A part tray stands on four slim posts above a steel table. This foot carries two of the posts and fixes them to the table. Measure along the foot from midway between its posts.

- Posts: 20 mm in diameter, at -43 and +43, with M6 threads 15 mm deep in their lower ends, which must stand 20 mm above the table.
- Table: 15 mm thick, with M6 threads at -62 and +110.
- The posts are joined to the foot on the bench; the set is then fastened from above.
- The foot must lie flat on the table.
- An operator's hand may rest on the tray with 100 N.
- Small parts and oil fall here, so it should wipe clean.
- 120 a year.

The post height fixes a 20 mm thickness. I make the foot a plain bar of 6061-T6, 198 mm long and 32 mm wide, so it extends 6 mm beyond each post on both sides. The 100 N load is trivial for it.

The screws go in from opposite faces. Those for the posts enter from below, in counterbores 7 mm deep; an M6 head is 6 mm high, so the bar still lies flat. Those for the table enter from above in equal counterbores, which leaves no heads standing up to catch dirt.

At -62 the counterbore ends 3.5 mm from the post's edge, so a key still passes beside it.

Holes from two faces mean two set-ups on the mill. Upright corners are rounded to 3 mm, and the bar is anodised so that oil wipes off.

The part in build123d (millimetres):

```python
"""Foot bar."""

from functools import cache
from math import radians, tan
from typing import NamedTuple
from build123d import *

ADD, CUT = Mode.ADD, Mode.SUBTRACT
UP = (0, 0, 1)
DOWN = (0, 0, -1)
CENTRE = [(0, 0)]
CLEAR = {3: 3.4, 4: 4.5, 5: 5.5, 6: 6.6, 8: 9}
COUNTERBORE = {3: 6.5, 4: 8, 5: 10, 6: 11, 8: 15}
DRILL_POINT = 118
SHORT_LEAD_IN = 0.3
DOWEL_SLOT = 8
STAND_SPAN = (86, 132)
FOOT_BAR, FOOT_BAR_SCREWS = (-72, 126, 32, 20), (-62, 110)  # from, to, width, height


class Holes(NamedTuple):
    """Like holes: their mouths, the way the drill goes, the drill, and what follows it."""
    points: list
    along: tuple
    d: float
    depth: float
    through: bool = True
    tap: float = 0
    pitch: float = 0
    ream: bool = False
    counterbore: tuple = ()
    countersink: float = 0
    slot: tuple = ()
    slot_length: float = DOWEL_SLOT

    @property
    def drill_depth(self):
        return self.depth + (3 * self.pitch + 0.5 * self.ream) * (not self.through)

    @property
    def point(self):
        return self.d / 2 / tan(radians(DRILL_POINT / 2))

    def slot_mouth(self, lead_in=0):
        with BuildSketch(Plane(self.slot, Vector(self.slot) - Vector(self.points[0]), -Vector(self.along))) as mouth:
            SlotOverall(self.slot_length + 2 * lead_in, self.d + 2 * lead_in)
        return mouth.sketch


def counterbored(m, depth, seat, points, along=DOWN):
    return Holes(points, along, CLEAR[m], depth, counterbore=(COUNTERBORE[m], seat))


FOOT_BAR_HOLES = [counterbored(6, FOOT_BAR[3], 7, [(x, 0, FOOT_BAR[3]) for x in FOOT_BAR_SCREWS]),
                  counterbored(6, FOOT_BAR[3], 7, [(side * STAND_SPAN[0] / 2, 0, 0) for side in (-1, 1)], UP)]


def block(x0, x1, y0, y1, z0, z1, mode=ADD, r=0):
    """A box between two corners; r rounds its upright edges."""
    with BuildSketch(Plane.XY.offset(z0)) as plan:
        with Locations(((x0 + x1) / 2, (y0 + y1) / 2)):
            RectangleRounded(x1 - x0, y1 - y0, r) if r else Rectangle(x1 - x0, y1 - y0)
    extrude(plan.sketch, z1 - z0, mode=mode)


def turned(*profile, mode=ADD, spots=CENTRE, on=Plane.XY):
    """A revolved outline of (diameter, z) corners, at each spot of a plane."""
    with BuildSketch(Plane.XZ) as section:
        Polygon(*[(d / 2, z) for d, z in profile], align=None)
    solid = revolve(section.sketch, Axis.Z, mode=Mode.PRIVATE)
    with Locations(*[on.location * Pos(*spot) for spot in spots]):
        add(solid, mode=mode)


def dowel_slot(h):
    extrude(h.slot_mouth(), -h.depth, mode=CUT)
    extrude(h.slot_mouth(SHORT_LEAD_IN), -SHORT_LEAD_IN, taper=45, mode=CUT)


def drill(groups):
    """Cuts holes: threads at their major diameter, blind holes with the drill's point."""
    for h in groups:
        wide = h.tap or h.d
        profile = [(wide, 0)]
        if h.counterbore:
            profile = [(h.counterbore[0], 0), (h.counterbore[0], -h.counterbore[1]), (wide, -h.counterbore[1])]
        if h.countersink:
            profile = [(h.countersink, 0), (wide, (wide - h.countersink) / 2)]
        profile.append((wide, -h.depth))
        if (h.tap or h.ream) and not h.through:
            profile += [(h.d - 0.2 * h.ream, -h.depth), (h.d - 0.2 * h.ream, -h.drill_depth)]
        profile.append((0, -h.drill_depth - h.point * (not h.through)))
        facing = Plane((0, 0, 0), z_dir=-Vector(h.along))
        turned((0, 0), *profile, mode=CUT, spots=[tuple(facing.to_local_coords(Vector(p))) for p in h.points], on=facing)
        if h.slot:
            dowel_slot(h)


@cache
def make_foot_bar():
    x0, x1, w, h = FOOT_BAR
    with BuildPart() as bar:
        block(x0, x1, -w / 2, w / 2, 0, h, r=3)
        drill(FOOT_BAR_HOLES)
    return bar.part


result = make_foot_bar()
```
